Two upright rods carry the pen slide of a small drawing robot. Distances run down from the rod's top end, with the slide raised. The top 3 mm is fixed in a blind seat of 3.1 mm. The rod slides in 3.2 mm holes in two fixed shelves, at 13 to 16 mm and 40 to 43 mm, and travels 6 mm downward. It must stop its own rise against the upper shelf's underside at 16 mm. It must also carry, from below, a floating pen holder whose underside rests at 31 mm and which slides on it through a 3.2 mm hole. Shelves and holder go on from the end, so both supports are fitted afterwards. A knock on the pen can bend the rod with up to 240 N mm just under the upper shelf. Twenty are needed each year for dry rooms.

The seat and holes call for a straight, smooth 3 mm rod. Bright drawn steel has that surface already, so I leave its skin untouched and only work the ends and grooves. A free-cutting grade makes the narrow grooves easy to turn.

Both supports are DIN 6799 clips, pushed on sideways after assembly. Their grooves are 2.3 mm in diameter and 0.65 mm wide, placed so that the clips' upper faces lie at 16 and 31 mm.

The upper groove is the weakest section and lies where the knock bends most: 240/(π x 2.3³/32) = 200 MPa, about half the yield of drawn steel.

At 44 mm length the rod still passes right through the lower shelf when raised. Chamfers of 0.4 mm lead it into the holes. Blackening gives enough protection in dry rooms and adds only about 1 µm.

The part in CadQuery (millimetres):

```python
"""Pen rod. Origin in its upper end. The grooves take DIN 6799 clips."""

import cadquery as cq

CLIP_GROOVE = 2.3
CLIP_T = 0.6
CLIP_PLAY = 0.05
LEAD_IN = 0.4
SHELF_TOPS = (78, 105)
SHELF_T = 3
ROD_D = 3
ROD_L = 44
ROD_SEAT = 3
COLLAR_TOP, PUSH_TOP = 91, 119
COLLAR_T = 4
ROD_TOP = PUSH_TOP - COLLAR_T + ROD_SEAT
CLIP_TOPS = (SHELF_TOPS[1] - SHELF_T, COLLAR_TOP - COLLAR_T)  # the upper clips end the rise, the lower ones carry the collar

rod = cq.Workplane("XY").circle(ROD_D / 2).extrude(-ROD_L).edges("%CIRCLE").chamfer(LEAD_IN)

for top in CLIP_TOPS:
    groove = (
        cq.Workplane("XY", origin=(0, 0, top - ROD_TOP - CLIP_T / 2))
        .circle(ROD_D)
        .circle(CLIP_GROOVE / 2)
        .extrude((CLIP_T + CLIP_PLAY) / 2, both=True)
    )
    rod = rod.cut(groove)

result = rod
```
